- Hangs a hollow stainless journal in the roof of an aluminium gear housing and keeps it from turning.
- Heights count from the housing's machined pad, which is 136 mm across and has four M6 threads at 90° on a radius of 54 mm.
- The journal, 64 mm across, comes up through the pad. Its shoulder ends level with the pad; above that a neck of 59.9 mm stands 5 mm high.
- Cables with 600 A at 50 Hz rise through the journal's 50 mm bore and bend outward over the pad.
- Load: the journal's 2 kg, and about 13 N m of friction from the sleeves that turn on it. The housing's bore takes the side forces.
- Surroundings: transformer oil, up to 105 °C.
- Quantity: 300 a year.

The ring closes round cables with 600 A alternating current. Ordinary steel would gather their magnetic field and heat up, so it is 304 stainless, which also welds to the journal without trouble.

The forces are small: 13 N m on four screws at 54 mm is 13 / 0.054 / 4 = 60 N each. A laser-cut ring of 5 mm plate is therefore enough, and it ends level with the journal's neck. The 60 mm bore slips over the neck and the ring rests on the shoulder, which sets its height for welding.

Outside it measures 132 mm. That leaves 5 mm of metal beyond the screw heads and keeps the rim 2 mm inside the pad.

The four holes are countersunk for M6, so the heads lie flush and nothing stands up under the cables. The sinks are 3.4 mm deep, which leaves 1.6 mm of straight hole below them.

CAD program (OpenSCAD, mm):

```openscad
// Journal flange.

$fn = 96;

JOURNAL_FLANGE_T = 5;
eps = 0.01;

module circle_of(r, count, start = 0) {
    for (k = [0 : count - 1])
        rotate([0, 0, start + 360 * k / count])
            translate([r, 0, 0])
                children();
}

module hoop(r0, r1, z0, z1) {
    translate([0, 0, z0])
        difference() {
            cylinder(r = r1, h = z1 - z0, $fn = 192);
            translate([0, 0, -eps])
                cylinder(r = r0, h = z1 - z0 + 2 * eps);
        }
}

// Seats for ISO 10642 screws.
module countersink(m, depth) {
    rotate_extrude()
        polygon([
            [0, eps],
            [1.12 * m, eps],
            [1.12 * m, 0],
            [0.55 * m, -0.57 * m],
            [0.55 * m, -depth - eps],
            [0, -depth - eps]
        ]);
}

module journal_flange() {
    difference() {
        hoop(30, 66, 0, JOURNAL_FLANGE_T);
        translate([0, 0, JOURNAL_FLANGE_T])
            circle_of(54, 4)
                countersink(6, JOURNAL_FLANGE_T);
    }
}

journal_flange();
```
